Back of an arm-worn air controller that runs warm at 7 W. Datum: hose end and back edge of the front shell, mid-width; z toward the front; mm.

- Front shell: 150 long, brings front and long sides, 77.6 apart inside at the back and leaning in 1° each; inside of its front at z 40.8, with R19.8 along both edges; back corners of its sides R6 at the hose end and R18 at the far end; 5.2 bosses at x 9 and 139, y ±31, ending at z 28.
- Motor: 27.7 round, axis y 21.5, z 17.6; rubber sleeve x 73 to 89, 29.5 across, and 30.1 once it is on the motor. Pump feet at (90.5, 2) and (128.5, 20.5), z 9.6.
- Lithium cell: 19 x 68 from x 65, axis y -27, z 21.5.
- Valve block: posts at (49, 13) and (49, -23), z 18.7.
- Strap keeper: 2.5 mm screws at x 19 and 131, y 0.
- Hose end: M6 coupling at z 27; USB-C plug 12.35 x 6.5 at y -13, z 32; jack at y 12, z 31; lanyard eye of 1.6 wire, 9 between leg centres, at z 9.

Keeper and eye each take a 50 N tug. It is worn hose end down. 20,000 a year.

The front brings the long sides, so this shell is the back plus both end walls. All connectors then pass through one piece. It is injection moulded in flame-retardant PC-ABS, because it holds a lithium cell.

The floor is 2.4 mm thick. Lips along both sides stand inside the front shell. Four posts have 2 mm deep sockets that locate the front's bosses, and the screws enter through them from the back.

Two 1.4 mm ribs trap the motor's sleeve and clear the motor by 0.5 mm, so vibration goes into rubber. Two saddles carry the cell, and stop ribs leave it 0.4 mm end play. Pump and valve block stand on posts with moulded pilot holes.

Worn hose end down, warm air rises: 20 slots of 7 x 1.8 mm low in the back let it in, and 12 slots in the far end let it out.

Each keeper screw carries 25 N in a boss 5.4 mm across. The floor round these bosses still needs a pull test.

The model, in build123d:

```python
"""Rear shell."""

import math
from build123d import *

UP, DOWN = (Align.CENTER, Align.CENTER, Align.MIN), (Align.CENTER, Align.CENTER, Align.MAX)
ALONG_X = (0, 90, 0)
CASE_L, CASE_W, CASE_T, CASE_WALL, FRONT_R, HOSE_END_R, KEY_END_R = 150, 82, 43, 2.2, 22, 6, 18
DRAFT = 0.7
INNER_DRAFT = 0.55
SEAM = 0.15
BACK_Z = 0.3
FLOOR_Z = 2.7
SOCKET_Z = 27
EYE_Z = 9
EYE_W = 9
EYE_R = 1.8
EYE_WIRE = 1.6
CASE_SCREWS, BOSS_Z, BOSS_D, BOSS_SOCKET, BOSS_PLAY = [(x, y) for x in (9, 139) for y in (-31, 31)], 28, 5.2, 2, 0.1
KEEPER_SCREWS = [(CASE_L / 2 + u * 56, 0) for u in (-1, 1)]
VENTS, VENT_L, VENT_W = [(x, side * y) for x in (23, 34) for side in (-1, 1) for y in range(14, 31, 4)], 7, 1.8
GRILLE_Z, GRILLE_L, GRILLE_PITCH, GRILLE_SLOTS = 26, 12, 4, 12
BOARD_Z = 33.6
USB_AT = (6.6, -13)
JACK_AT = (11, 12)
PUMP_AT = (103, 21.5, 17.6)
MOTOR_D = 27.7
PUMP_FEET = [(-12.5, -19.5), (25.5, -1)]
FOOT_Z = -8
SLEEVE_X = 81
SLEEVE_L = 16
SLEEVE_D = 29.5
BLOCK_AT = (49, -5, 20.5)
BLOCK_T = 2.6
EAR_Y = 18
EAR_SEAT = 0.8
POST_D = 4.8
CELL_X, CELL_Y, CELL_Z, CELL_D, CELL_L = 65, -27, 21.5, 19, 68
RIB = 1.4
STOP_RIB_L = 15


def case_bar(inset, reach=20):
    """The case's section, drawn out along x."""
    half, lean = CASE_W / 2 - inset, math.tan(math.radians(1))
    with BuildPart() as bar:
        with BuildSketch(Plane.YZ.offset(-reach)) as section:
            Polygon(*[(side * (half - lean * z), z) for side, z in ((1, -reach), (1, CASE_T - inset), (-1, CASE_T - inset), (-1, -reach))], align=None)
            fillet(section.vertices().group_by(Axis.Y)[-1], FRONT_R - inset)
        extrude(amount=CASE_L + 2 * reach)
    return bar.part


def case_flank(inset, draft=DRAFT):
    """The case's side view, drawn out along y."""
    top = CASE_T + 5
    lean = math.tan(math.radians(draft)) * top
    with BuildPart() as flank:
        with BuildSketch(Plane.XZ) as side:
            Polygon((inset, inset), (CASE_L - inset, inset), (CASE_L - inset - lean, top), (inset + lean, top), align=None)
            fillet(side.vertices().group_by(Axis.Y)[0].sort_by(Axis.X)[-1], KEY_END_R - inset)
            fillet(side.vertices().group_by(Axis.Y)[0].sort_by(Axis.X)[0], HOSE_END_R - inset)
        extrude(amount=CASE_W, both=True)
    return flank.part


def rib(x, y, length, width, top):
    """A drafted rib on the floor of the rear shell, with those sizes at its top."""
    more = 2 * top * math.tan(math.radians(INNER_DRAFT))
    return Solid.make_loft([Wire.make_rect(length + grow, width + grow, Plane((x, y, z))) for grow, z in ((more, FLOOR_Z - 1), (0, top))], ruled=True)


def end_holes():
    """Air coupling, USB-C plug (12.35 x 6.5 overmould), 3.5 mm jack and lanyard eye, on the hose end."""
    with BuildSketch(Plane.YZ) as holes:
        with Locations((0, SOCKET_Z)):
            Circle(3.1)
        with Locations((USB_AT[1], BOARD_Z - 1.6)):
            SlotOverall(12.8, 6.9)
        with Locations((JACK_AT[1], BOARD_Z - 2.5)):
            Circle(3.2)
        with Locations((0, EYE_Z)):
            SlotOverall(EYE_W + 2 * EYE_R, EYE_WIRE + 0.2)
    return holes.sketch


def grille():
    """Warm air, and the sound of a buzzer on the circuit board, leave through the end opposite the hose."""
    with BuildSketch(Plane.YZ.offset(CASE_L)) as slots, Locations((0, GRILLE_Z)), GridLocations(GRILLE_PITCH, 0, GRILLE_SLOTS, 1):
        SlotOverall(GRILLE_L, VENT_W, rotation=90)
    return slots.sketch


def screw_wells():
    with BuildPart() as wells, Locations(*CASE_SCREWS):
        Cone(2.9, 2.6, BOSS_Z - 1.8, align=UP)
        Cylinder(1.4, BOSS_Z, align=UP)
    return wells.part


motor_x, motor_y, motor_z = PUMP_AT
post_top = BLOCK_AT[2] - BLOCK_T + EAR_SEAT
with BuildPart() as shell:
    add(case_flank(BACK_Z))
    add(case_flank(FLOOR_Z, -INNER_DRAFT), mode=Mode.SUBTRACT)
    for side in (1, -1):
        add(rib(CASE_L / 2, side * (CASE_W / 2 - CASE_WALL), CASE_L, 3.4, 8))  # lips inside the front shell
        add(rib(SLEEVE_X + side * (SLEEVE_L + RIB + 0.3) / 2, motor_y + 2, RIB, SLEEVE_D + 2, motor_z - 5))
        add(rib(CELL_X + CELL_L / 2 + side * 20, CELL_Y - 1, RIB, CELL_D + 4, CELL_Z - 3))
        add(rib(CELL_X + CELL_L / 2 + side * (CELL_L + STOP_RIB_L + 0.4) / 2, CELL_Y + 3, STOP_RIB_L, RIB, CELL_Z - 5))
    with Locations((SLEEVE_X, motor_y, motor_z)):
        Cylinder(MOTOR_D / 2 + 0.5, 2 * SLEEVE_L, rotation=ALONG_X, mode=Mode.SUBTRACT)
    with Locations((CELL_X + CELL_L / 2, CELL_Y, CELL_Z)):
        Cylinder(CELL_D / 2, CELL_L - 4, rotation=ALONG_X, mode=Mode.SUBTRACT)
    with Locations(*CASE_SCREWS):
        Cone(4.25, 3.95, BOSS_Z + BOSS_SOCKET, align=UP)
        with Locations((0, 0, BOSS_Z + BOSS_SOCKET)):  # sockets that locate the front shell by its bosses
            Cone(BOSS_D / 2 + BOSS_PLAY, BOSS_D / 2 + BOSS_PLAY + 0.03, BOSS_SOCKET, align=DOWN, mode=Mode.SUBTRACT)
            Cone(BOSS_D / 2, BOSS_D / 2 + 0.5, 0.6, align=DOWN, mode=Mode.SUBTRACT)
    with Locations(*[(motor_x + x, motor_y + y, motor_z + FOOT_Z) for x, y in PUMP_FEET]):
        Cone(2.8, 2.7, motor_z + FOOT_Z - 1, align=DOWN)
        Cylinder(1, 7, align=DOWN, mode=Mode.SUBTRACT)
    with Locations((*BLOCK_AT[:2], post_top)), GridLocations(0, 2 * EAR_Y, 1, 2):
        Cone(POST_D / 2 + 0.2, POST_D / 2, post_top - 1, align=DOWN)
        Cylinder(0.88, 7, align=DOWN, mode=Mode.SUBTRACT)
    with Locations(*KEEPER_SCREWS):
        Cone(2.7, 2.6, 7, align=UP)
        Cylinder(1, 7, align=UP, mode=Mode.SUBTRACT)
    add(case_flank(BACK_Z), mode=Mode.INTERSECT)
    add(case_bar(CASE_WALL + SEAM), mode=Mode.INTERSECT)
    add(screw_wells(), mode=Mode.SUBTRACT)
    with BuildSketch(), Locations(*VENTS):
        SlotOverall(VENT_L, VENT_W)
    extrude(amount=KEY_END_R / 2, taper=-1, mode=Mode.SUBTRACT)
    extrude(end_holes(), 4, mode=Mode.SUBTRACT)
    extrude(grille(), -4, mode=Mode.SUBTRACT)

result = shell.part
```
